- One half of the housing that joins two drone motors, one above the other, to their arm tube. 120,000 a year.
- Datum: where tube and motor axis cross; x outward, z up. This half fills the side y < 0; its partner, tapped M5 at x −94 and −148, z ±32, fills the other.
- Tube: 50 mm with a 46 mm bore, which brings the cables; ends at x −68, with a 6 mm cross hole at x −120.
- Motor feet: 60 × 52 mm blocks, z 36 to 53 above and below, with M6 threads at x ±24, z ±44. Their common axis leans 4° inward at the top, and these places lean with it; their sides taper 1.5°.
- Motor controller: lies on y −30, M3 at x −177 and −23, z ±25. Its plugs need an opening at x −52 to −24, z ±18.5.
- Guard: M4 at x −46, z ±45, leaning with the motors.
- Loads: 320 N of lift; 19 N m from one motor.

Cables, plugs and two motor feet must meet inside, so this half is an open tray that runs into a half-round saddle. Both open toward y 0, and A380 can be die-cast with 3 mm walls and drilled in a jig.

The saddle grips the tube from x −186 to −68. At its middle the lift makes 320 × 0.127 = 41 N m, spread over 118 mm. Its edge stops 0.4 mm short of the middle plane, so the four M5 screws squeeze the tube before the halves can touch. A cast peg in the tube's cross hole stops it turning or sliding. Its root is 5.8 mm across, which makes it 5.78 mm at the tube's skin and leaves 0.22 mm of play in the 6 mm hole. A 6 mm root would leave only 0.02 mm, and as a casting varies by about 0.1 mm, that peg might not enter.

Inside the tray, four round pads are tilted to match the tapered motor feet, so the M6 screws pull flat. The tray's outer face at y −30 is also the controller's seat, and two posts beside the saddle carry its far end. These posts, and bosses behind the face, give the M3 and M4 screws their thread.

The part in CadQuery (millimetres):

```python
"""Mount right."""

import math
import cadquery as cq

DRAFT = 1.5
CAST_WALL = 3
PITCH = {3: 0.5, 4: 0.7, 5: 0.8, 6: 1.0, 8: 1.25}  # ISO 261 coarse threads
CLEAR = {3: 3.4, 4: 4.5, 5: 5.5, 6: 6.6, 8: 8.4}  # ISO 273 clearance holes
SIDES = (1, -1)
MOTOR_LEAN = 4
TUBE_D = 50
TUBE_STOP = -68
FOOT_HALF_X = 30
FOOT_HALF_Y = 26
FOOT_SCREW = (24, 44)
BASE_Z = 53
MOUNT_HALF, MOUNT_GAP, MOUNT_TAIL, MOUNT_PEG_X = 30, 0.4, -186, -120
MOUNT_HEAD = [(-58, -30), (-52, -47), (-42, -BASE_Z), (42, -BASE_Z), (42, BASE_Z), (-42, BASE_Z), (-52, 47), (-58, 30)]
MOUNT_BOLTS = [(x, s * 32) for x in (-94, -148) for s in SIDES]
GUARD_SCREWS = [(-46, s * 45) for s in SIDES]
ESC_SCREWS = [(x, s * 25) for x in (-177, -23) for s in SIDES]
ESC_WINDOW = (-52, -24, -18.5, 18.5)

LEAN = cq.Location((0, 0, 0), (0, 1, 0), -MOTOR_LEAN)  # tips the motors' axis inward at the top
SIDE = cq.Plane.named("XZ")
LEANT_SIDE = cq.Plane(LEAN * cq.Location(SIDE))


def tan(angle):
    return math.tan(math.radians(angle))


def pad(x0, x1, y0, y1, radius, start, end, on=SIDE):
    """A block with round corners between two heights over a plane; it narrows from start to end by the draft."""
    sketch = cq.Sketch().rect(x1 - x0, y1 - y0).vertices().fillet(radius)
    return (
        cq.Workplane(on)
        .workplane(offset=start)
        .center((x0 + x1) / 2, (y0 + y1) / 2)
        .placeSketch(sketch)
        .extrude(end - start, taper=DRAFT)
    )


def head(start, end, inset=0.0):
    """The drafted block around the motor feet, with 6 mm corners before the inset."""
    return (
        cq.Workplane(LEANT_SIDE)
        .workplane(offset=start)
        .polyline(MOUNT_HEAD)
        .close()
        .offset2D(-6)
        .offset2D(6 - inset)
        .extrude(end - start, taper=DRAFT)
    )


def posts(spots, d, start, end, on=SIDE, draft=DRAFT):
    """A pattern of round bosses, d across at start."""
    height = abs(end - start)
    top = d / 2 - height * tan(draft)
    post = cq.Solid.makeCone(d / 2, top, height, cq.Vector(0, 0, start), cq.Vector(0, 0, 1 if end > start else -1))
    return cq.Workplane(on).pushPoints(spots).eachpoint(lambda loc: post.moved(loc), True)


def drill(spots, d, depth, on=SIDE, face=MOUNT_HALF):
    """Drills that go down from a height over a plane."""
    return cq.Workplane(on).workplane(offset=face - depth).pushPoints(spots).circle(d / 2).extrude(depth + 1)


def tapped(spots, size, length, on=SIDE):
    """Thread bores with their deeper core holes."""
    core = drill(spots, round(size - PITCH[size], 1), length + 3 * PITCH[size], on)
    return core.union(drill(spots, size, length, on))


# The half toward -y: a tray that takes both motor feet, and a saddle that clamps the tube.
floor, r = MOUNT_HALF - CAST_WALL, TUBE_D / 2
mount = (
    cq.Workplane("YZ")
    .workplane(offset=MOUNT_TAIL - 2)
    .circle(r + CAST_WALL)
    .extrude(-55 - (MOUNT_TAIL - 2))
    .intersect(pad(MOUNT_TAIL, 0, -50, 50, 3, MOUNT_GAP, 40))
    .union(head(MOUNT_GAP, MOUNT_HALF))
    .union(pad(-154, -88, -34, 34, 4, MOUNT_GAP, 4))
    .union(posts(MOUNT_BOLTS, 11, MOUNT_GAP, 9))
    .union(posts(ESC_SCREWS[:2], 8.6, MOUNT_GAP, MOUNT_HALF))
    .cut(head(0, floor, CAST_WALL))
    .cut(pad(-FOOT_HALF_X - 1, FOOT_HALF_X + 1, -70, 70, 2, 0, floor, LEANT_SIDE))
)

for up in SIDES:  # pads that lie on the motor foot's tapered side
    seat = cq.Plane(LEAN * cq.Location((0, -FOOT_HALF_Y, up * BASE_Z), (1, 0, 0), up * DRAFT) * cq.Location(SIDE))
    spots = [(s * FOOT_SCREW[0], up * (FOOT_SCREW[1] - BASE_Z)) for s in SIDES]
    mount = mount.union(posts(spots, 15, 2.5, 0, seat, draft=10))

bore = (
    cq.Workplane("XY")
    .polyline([(-200, 0), (-200, r), (TUBE_STOP, r), (TUBE_STOP + 1, r - 2), (-45, r - 2), (-45, 0)])
    .close()
    .revolve(360, (0, 0, 0), (1, 0, 0))
)
mount = (
    mount.union(posts(GUARD_SCREWS, 8, floor, floor - 5, LEANT_SIDE))
    .union(posts(ESC_SCREWS[2:], 7.5, floor, floor - 3))
    .cut(bore)
    .union(posts([(MOUNT_PEG_X, 0)], 5.8, r + 1, r - 2, draft=0.6))  # enters the tube's 6 mm hole as cast
    .cut(pad(*ESC_WINDOW, 3, floor - 2, MOUNT_HALF + 1))
)

# This half takes the clamp screws' heads.
foot_screws = [(s * FOOT_SCREW[0], t * FOOT_SCREW[1]) for s in SIDES for t in SIDES]
result = (
    mount.cut(drill(foot_screws, CLEAR[6], 6, LEANT_SIDE))
    .cut(tapped(GUARD_SCREWS, 4, 9.6, LEANT_SIDE))
    .cut(drill(MOUNT_BOLTS, CLEAR[5], 10, face=9))
    .cut(tapped(ESC_SCREWS, 3, 9.2))
)
```
